- Six hydraulic hoses from a boom end here in quick couplers, and six hoses lead on down to a hanging tool. The part joins each pair and holds them all.
- It sits on the outside of a 9.5 mm steel hanger plate. Datum is the left of two boom pins, with the second 100 mm to its right.
- The plate's top edge is 57 mm above the pins and runs from -40 to +190 mm.
- Each pin's eye is 50 mm in diameter and stands 6 mm out of the plate. Hoses must drop clear of both eyes.
- Two hoses go down on the left of the pins. Four sleeved ones, 20 mm thick, go down on the right.
- Couplers and hose ends have G1/4 studs 10 mm long, face seals and 19 mm hexagons.
- Pressure 180 bar; rain and dust; 150 a year.

Six separate bulkhead fittings would need a bracket and could turn when a coupler is pulled. A solid bar does both jobs: each port is one G1/4 thread straight through, with the coupler on top and the hose below.

The bar is 25 mm square S235, sawn to 340 mm. Two 10 mm studs leave 5 mm between them. Beside the thread 5.9 mm of wall remain, which see roughly 20 MPa at 180 bar. The faces are wide enough for the 19 mm hexagons and their seals.

Its top is level with the plate's edge, so its underside passes 7 mm above the pin eyes. The ports keep clear of the eyes: two are 20 and 50 mm from the left end, and four start at 235 mm, 28 mm apart. That pitch leaves 8 mm between the sleeved hoses.

The bar is welded to the plate first and tapped afterwards, so that heat can't distort the threads. Then it is powder coated, with the threads plugged and a 20 mm circle masked round each port, above and below: the face seals must bear on bare steel.

The model, in FreeCAD:

```python
"""Coupling bar.

Origin in the middle of its left end, 95 mm left of the left boom pin and 44.5 mm above it; z runs to the right and y up.
COUPLING_SPAN gives the left end and the length. The left end and the ports are measured from a line 40 mm right of that pin.
"""

import FreeCAD as App
import Part
from FreeCAD import Vector

COUPLING_BAR = (25, 25)
G14 = 13.16
COUPLING_SPAN, ROTATOR_PORTS, SUPPLY_PORTS = (-135, 340), (-115, -85), (100, 128, 156, 184)
Y = Vector(0, 1, 0)


def bore(part, diameter, depth, point, along):
    """Drills into the part from a point."""
    return part.cut(Part.makeCylinder(diameter / 2, depth, point, along))


def cross_holes(part, diameter, along, *points):
    """Drills right through the part."""
    for point in points:
        part = bore(part, diameter, 200, Vector(*point) - along * 100, along)
    return part


width, thickness = COUPLING_BAR
bar = Part.makeBox(width, thickness, COUPLING_SPAN[1], Vector(-width / 2, -thickness / 2, 0))
bar = cross_holes(bar, G14, Y, *[(0, 0, x - COUPLING_SPAN[0]) for x in ROTATOR_PORTS + SUPPLY_PORTS])

result = bar
Part.show(result)
```
